- Shin-side housing of a sprung ski knee. Datum: knee axis; heights along the shin, x to the rear.
- Knee: 16 mm axle, 59.9 mm long, fixed here by a 20 mm cap screwed to each end, against the outer faces. The moving head's hub is 46.7 mm wide between 1 mm washers.
- Head stops: its flat underside rests at +5 mm, ahead of x = −18, when straight. At 80° of bend its back stands upright at x = 10.9, below −17.5 mm.
- Rocker: pivot at −161 mm, 47.7 mm wide between 0.5 mm washers, on two 16 mm pins in bushes 18 mm outside and 10 mm long.
- Between them stands a strut up to 45.2 mm across. Its top end has a 12 mm eye on the axle, inside the head's hub, and is 32 mm wide from there to 29.5 mm below the axle. A folding link leaves to the rear.
- Pyramid plate below: mounting face at −214 mm, four M6 on a 36 mm square.
- Rubber buffer: M5 stud at x = −23.5, seated at −204 mm.
- Load: 24 kN pulling the axle and rocker pivot apart, shared by both sides. Width limit 85 mm.
- Wet, −20 °C; 250 a year.

Both axes must stay parallel under 24 kN, so the frame is one piece of 7075-T6 milled from solid. At 250 a year a forging die would not pay.

Two cheeks stand 49 mm apart on a 10 mm floor. The space is open at front and rear, so cutters reach it from both sides and the link can fold out. The cheeks are 5.5 mm thick at the knee, where each carries 12 kN on 5 × 16 mm of full bore, or 150 MPa. Lower down they grow to 7.5 mm, and at the rocker to 10 mm, which houses the full bush at 75 MPa. The step to 7.5 mm starts 10.7 mm below the axis, because the axle's caps reach down to 10 mm and have to seat flat: a step 2.5 mm higher would start to rise at 8.2 mm and stand 0.35 mm proud under their edge.

Two ledges inside the cheeks stop the straight head, and the ends of two ribs stop it at 80°, so neither stop loads the strut. Windows in the cheeks save mass. The outer edges are rounded by 1.8 mm, and more at the top. Internal corners at the floor are 6.5 mm, for a stiff cutter.

The model, in FreeCAD:

```python
"""Frame."""

import math
import FreeCAD as App
import Part
from FreeCAD import Vector

KNEE_BELOW = 207
LINK_PIN = (35, 15)  # from the knee axis
ROCKER_Z = -161
RELEASED_RANGE = 80
LEAD_IN = 0.5
AXLE, AXLE_BUSH = 16, 18  # knee and rocker
POCKET_R = 3.2
PLATE_HOLES = 36
LOWER_SINK = 7
FRAME_BOTTOM = -KNEE_BELOW - LOWER_SINK
FRAME_SIDE = [(-28.5, FRAME_BOTTOM), (30.5, FRAME_BOTTOM), (45, -152, 95), (15, -68, 200), (15, 26.5, 18), (-21.5, 24, 21), (-55, -103, 350)]
FRAME_FRONT = [(30, 32), (30, -12, 5), (32, -15.5, 4), (32, -143, 5), (34.5, -148.5, 4), (34.5, -176, 12), (29, FRAME_BOTTOM)]  # the upper step starts below the axle's caps, which reach down to -10
CHEEK_GAP, FRAME_FLOOR, FLOOR_R, FLOOR_HOLE = 49, -204, 6.5, 20
WINDOW = [(-21, -42, 8), (-27.5, -95, 200), (-27.5, -148, 10), (17, -132, 7), (3.5, -90, 120), (-4, -42, 8)]
LOW_WINDOW = [(-15.5, -187, 6), (-12, -202.5, 5), (13, -202.5, 5), (20, -176, 6)]
FRAME_ROUND, CROWN_ROUND, CROWN_END = 1.8, 3.5, -6
CROWN = [(20, -14), (15, 2, 30), *FRAME_SIDE[4:6], (-26.8, 4, 30), (-37, -14)]  # the cheeks' tops; their wider round fades out above the step
LEDGE_TOP, LEDGE_REAR = 5, -18  # the head lands on these ledges, so overstretching the knee doesn't pull on the folding link
BUFFER_STUD = (5, 8)
BUFFER_X = -23.5
LEDGE = [(28, 12), (CHEEK_GAP / 2, 12), (CHEEK_GAP / 2, LEDGE_TOP, POCKET_R), (16.5, LEDGE_TOP), (16.5, -15), (CHEEK_GAP / 2, -24, 7), (CHEEK_GAP / 2, -32), (28, -32)]
RIB_TOP = -17.5  # the head's back lands on the ends of these ribs when the knee is bent by 80 degrees
RIB = [(28, -12), (CHEEK_GAP / 2, -12), (CHEEK_GAP / 2, RIB_TOP, POCKET_R), (16.5, RIB_TOP), (16.5, -23), (CHEEK_GAP / 2, -32, 7), (CHEEK_GAP / 2, -40), (28, -40)]
LUG_R = 10
BACK_WAY = Vector(math.cos(math.radians(RELEASED_RANGE)), math.sin(math.radians(RELEASED_RANGE)), 0)  # square to the head's back, which is tangent to the head's lug round the folding link's pin
RIB_END = Vector(*LINK_PIN, 0).dot(BACK_WAY) - LUG_R
BAND = FRAME_FRONT[4][0]
SIDES = (-1, 1)
XZ = App.Rotation(Vector(1, 0, 0), 90)
YZ = App.Rotation(Vector(1, 1, 1), 120)


def stretches(points):
    """The lines and tangent arcs of an outline: (start, end, middle of the arc or None)."""
    turns = []
    for k, p in enumerate(points):
        here = Vector(p[0], p[1], 0)
        if len(p) < 3:
            turns.append((here, here, None))
            continue
        back, on = ((Vector(q[0], q[1], 0) - here).normalize() for q in (points[k - 1], points[(k + 1) % len(points)]))
        half = back.getAngle(on) / 2
        reach = p[2] / math.tan(half)
        middle = here + (back + on).normalize() * (p[2] / math.sin(half) - p[2])
        turns.append((here + back * reach, here + on * reach, middle))
    out = []
    for k, turn in enumerate(turns):
        if turn[2] is not None:
            out.append(turn)
        following = turns[(k + 1) % len(turns)][0]
        if (following - turn[1]).Length > 1e-6:
            out.append((turn[1], following, None))
    return out


def outline(points):
    """The face inside an outline."""
    edges = []
    for a, b, m in stretches(points):
        curve = Part.LineSegment(a, b) if m is None else Part.Arc(a, m, b)
        edges.append(curve.toShape())
    return Part.Face(Part.Wire(edges))


def side_block(points, reach):
    """An outline in x and z, extruded that far to both sides."""
    face = outline(points).transformed(App.Placement(Vector(0, reach, 0), XZ).toMatrix())
    return face.extrude(Vector(0, -2 * reach, 0))


def front_block(points, start, end):
    """An outline in y and z, extruded along x from start to end."""
    face = outline(points).transformed(App.Placement(Vector(start, 0, 0), YZ).toMatrix())
    return face.extrude(Vector(end - start, 0, 0))


def about_y(half):
    """A whole outline from its half on one side of the y axis."""
    return [*half, *((-p[0], *p[1:]) for p in half[::-1] if p[0])]


def cross_bore(x, z, d, width, lead=LEAD_IN):
    """A bore along y through a piece of that width, chamfered at both ends."""
    r, end = d / 2, width / 2
    profile = [(0, -end), (r + lead, -end), (r, lead - end), (r, end - lead), (r + lead, end), (0, end), (0, -end)]
    face = Part.Face(Part.makePolygon([Vector(x + a, y, z) for a, y in profile]))
    return face.revolve(Vector(x, 0, z), Vector(0, 1, 0), 360)


PLATE_SCREWS = [(x * PLATE_HOLES / 2, y * PLATE_HOLES / 2) for x in SIDES for y in SIDES]


def frame_crown():
    """What the wider round leaves of the cheeks' tops."""
    width = FRAME_FRONT[0][0]
    crown = side_block(CROWN, width)
    rims = [e for e in crown.Edges if abs(abs(e.CenterOfMass.y) - width) < 0.01 and e.CenterOfMass.z > CROWN[0][1] + 0.01]
    return crown.makeFillet(CROWN_ROUND, rims)


def faces_sideways(face):
    u0, u1, v0, v1 = face.ParameterRange
    return abs(face.normalAt((u0 + u1) / 2, (v0 + v1) / 2).y) > 0.5


frame = side_block(FRAME_SIDE, BAND + 1)
frame = frame.cut([side_block(WINDOW, BAND + 1), side_block(LOW_WINDOW, BAND + 1)])
frame = frame.common(front_block(about_y(FRAME_FRONT), -60, 60))

cheeks = [f for f in frame.Faces if faces_sideways(f)]
cheek_edges = [e for f in cheeks for e in f.Edges]
rims = [e for e in cheek_edges if sum(e.isSame(g) for g in cheek_edges) == 1 and e.CenterOfMass.z > FRAME_BOTTOM + 0.01]
frame = frame.makeFillet(FRAME_ROUND, rims)

above = Part.makeBox(100, 100, 50, Vector(-50, -50, CROWN_END))
frame = frame.cut(above.cut(frame_crown())).removeSplitter()

pocket = front_block(about_y([(CHEEK_GAP / 2, 40), (CHEEK_GAP / 2, FRAME_FLOOR, FLOOR_R)]), -60, 60)
for block in (front_block(LEDGE, LEDGE_REAR - 40, LEDGE_REAR), front_block(RIB, LEDGE_REAR, RIB_END)):
    pocket = pocket.cut([block, block.mirror(Vector(0, 0, 0), Vector(0, 1, 0))]).removeSplitter()
frame = frame.cut(pocket)

frame = frame.cut(cross_bore(0, 0, AXLE, 2 * FRAME_FRONT[0][0]))
frame = frame.cut(cross_bore(0, ROCKER_Z, AXLE_BUSH, 2 * BAND))
for places, d in ((PLATE_SCREWS, 6), ([(0, 0)], FLOOR_HOLE), ([(BUFFER_X, 0)], BUFFER_STUD[0])):
    for x, y in places:
        frame = frame.cut(Part.makeCylinder(d / 2, FRAME_FLOOR - FRAME_BOTTOM + 3, Vector(x, y, FRAME_BOTTOM)))

result = frame
Part.show(result)
```
